A toy's lithium pouch slides in and out just below a circuit board. The pouch's skin is aluminium laminate, and must never touch the solder joints. Design the barrier between them; 200,000 are needed a year.

- Board underside: flat, 38 mm long, at least 16.8 mm wide at its tail end and wider elsewhere. Its tail end is 1 mm short of the pouch's.
- Pouch: 20 mm wide and 35 mm long, with long edges rounded to 1.5 mm, so its flat top is 17 mm wide. It lies 1.6 mm below the board.
- The board's edges rest on walls 20.5 mm apart; the barrier must stay off them.
- A foam disc, 12 mm across, is stuck to the barrier's underside and presses with 8 N. It needs 1.4 mm of the gap.
- 3.7 V. The barrier must stay put when the pouch is pulled out.

With 1.4 mm of the 1.6 mm gap given to the foam, 0.2 mm is left. PET film at that thickness insulates far beyond 3.7 V and resists a sharp solder point under the foam's pressure. It is die-cut from self-adhesive film and stuck to the board, so the sliding pouch cannot carry it along.

The width is 17 mm, equal to the pouch's flat top. That leaves 1.75 mm to each side wall, so the film never gets under the board's seats and tilts it.

The length is 34 mm. It covers the pouch's top up to 0.5 mm short of the board's tail end. The corners are rounded to 2 mm: they stay inside the board's narrowing tail and give a peeling edge no sharp point to start from.

CAD program (OpenSCAD, mm):

```openscad
// Insulating pad.

$fn = 96;

pad = [17, 34, 0.2];
pad_corner = 2;

linear_extrude(pad[2])
    offset(r = pad_corner)
        square([pad[0] - 2 * pad_corner, pad[1] - 2 * pad_corner], center = true);
```
